This is the shell round a stabilised zoom camera on a firefighting drone, 500 a year. The origin is where the gimbal's axes cross; x is the pitch axis, the lens looks toward -y.

The camera block is 36 wide, 62 long and 44 mm high, centred on x = 8, with its rear face at y = 34. Its lens is 34 mm across and ends at y = -45. It goes in from behind on a separate rear cover, which carries it. A plug and a loop of thin wires need some 6 mm beside the block.

One motor carries everything, on the left. Its 28 mm face is at x = -27, with three M3 threads on a 9.5 mm radius and a 7 mm hollow shaft for the wires. The screws must be driven from inside.

The head pitches 110° down and 60° up. With its screw heads, a gimbal arm passes 47 mm behind the axis and another 55 mm above. Peak torque 0.08 N m, rain, sun.

Wall, lens hood and motor mount in one light piece point to injection moulding. ASA keeps its strength and colour in sun and needs no paint.

The box is 54 × 58 mm outside and 68 mm long, with 2 mm walls and 13 mm corners. It is open at the back, and 1° of draft narrows it toward the lens. Beside the block about 6 to 7 mm stay free for plug and wires. Only at the motor's three screw heads, 3 mm high, is it about 3.4 mm, so the loop runs between them. At the open end the edge is about 45 mm from the pitch axis, inside the 47 mm allowed.

The 13 mm hood reaches 2 mm past the lens and sheds rain while the camera looks level or down. Its bore tapers to about 35 mm, which just clears the glass. But when the head looks up, the hood catches rain, and the gap of about 0.7 mm round the lens would lead it onto the camera block. So a ring of soft closed-cell foam, 2 mm thick and 5 mm wide, is glued round the lens 2 mm behind its front edge. The gap there widens from 1.1 mm at the ring's front to 1.9 mm at its rear, so the taper squeezes the ring as the block slides in, at its front edge by almost half.

On the left a thin ring and three hollow bosses bridge the 8.6 mm from the wall to the motor's face, lighter than a solid pad. The 7 mm hole between them takes the wires. A 25.2 mm hole in the opposite wall lets a driver reach the screws. A separate 28 mm cap is then glued over it to keep out rain. This cap and the lens's foam ring are separate pieces, fitted at assembly, so the model has only the housing.

The part in CadQuery (millimetres):

```python
"""Camera housing."""

import math
import cadquery as cq

CLEAR = {3: 3.4, 4: 4.5, 5: 5.5}


def circle_of(radius, count, start=0):
    angles = [math.radians(start + 360 * k / count) for k in range(count)]
    return [(radius * math.cos(a), radius * math.sin(a)) for a in angles]


SERVO_D = 28
SERVO_SCREWS = circle_of(9.5, 3, 60)
SERVO_BORE = 7
PITCH_FACE = 27
CAMERA = (54, 68, 58)
CAMERA_X = 8
CAMERA_R = 13
CAMERA_WALL = 2
HOOD_D = 44
HOOD_L = 13
CAMERA_DRAFT = 1
SIDE_HOLE_D = 25.2

half = CAMERA[1] / 2


def camera_section(inset=0):
    return (
        cq.Sketch()
        .rect(CAMERA[0] - 2 * inset, CAMERA[2] - 2 * inset)
        .vertices()
        .fillet(CAMERA_R - inset)
    )


def camera_block(length, inset=0):
    """The camera's section, run forward from the open back; it narrows by its draft."""
    less = length * math.tan(math.radians(CAMERA_DRAFT))
    far = camera_section(inset + less).moved(cq.Location(cq.Vector(0, 0, length)))
    return (
        cq.Workplane("XZ", origin=(CAMERA_X, half, 0))
        .placeSketch(camera_section(inset), far)
        .loft(ruled=True)
    )


housing = camera_block(CAMERA[1]).faces("<Y").edges().fillet(3)

hood = (
    cq.Workplane("XY", origin=(CAMERA_X, -half, 0))
    .polyline([(0, 0), (HOOD_D / 2, 0), (HOOD_D / 2 - 1.5, -HOOD_L), (0, -HOOD_L)])
    .close()
    .revolve(360, (0, 0, 0), (0, 1, 0))
    .faces("<Y")
    .edges()
    .fillet(1)
)
servo_ring = (
    cq.Workplane("XY", origin=(-PITCH_FACE, 0, 0))
    .polyline([(0, 12.2), (0, SERVO_D / 2), (9.5, SERVO_D / 2 + 0.2), (9.5, 12)])
    .close()
    .revolve(360, (0, 0, 0), (1, 0, 0))
)
housing = housing.union(hood).union(servo_ring)

post_tip = 6.6 / 2 + 9.5 * math.tan(math.radians(1))
for y, z in SERVO_SCREWS:
    post = cq.Solid.makeCone(
        6.6 / 2, post_tip, 9.5, cq.Vector(-PITCH_FACE, y, z), cq.Vector(1, 0, 0)
    )
    housing = housing.union(cq.Workplane(obj=post))

housing = housing.cut(camera_block(CAMERA[1] - CAMERA_WALL, CAMERA_WALL))

# its taper squeezes the foam ring round the lens
lens_r = HOOD_D / 2 - CAMERA_WALL
lens_l = HOOD_L + CAMERA_WALL
lens_hole = cq.Solid.makeCone(
    lens_r,
    lens_r - lens_l * math.tan(math.radians(10)),
    lens_l,
    cq.Vector(CAMERA_X, CAMERA_WALL - half, 0),
    cq.Vector(0, -1, 0),
)
housing = housing.cut(cq.Workplane(obj=lens_hole))

# lets the driver reach the motor's screws
side_hole = (
    cq.Workplane("YZ", origin=(CAMERA_X, 0, 0))
    .circle(SIDE_HOLE_D / 2)
    .extrude(CAMERA[0] - CAMERA_X)
)
servo_holes = (
    cq.Workplane("YZ", origin=(-PITCH_FACE, 0, 0))
    .circle(SERVO_BORE / 2)
    .pushPoints(SERVO_SCREWS)
    .circle(CLEAR[3] / 2)
    .extrude(PITCH_FACE)
)

result = housing.cut(side_hole).cut(servo_holes)
```
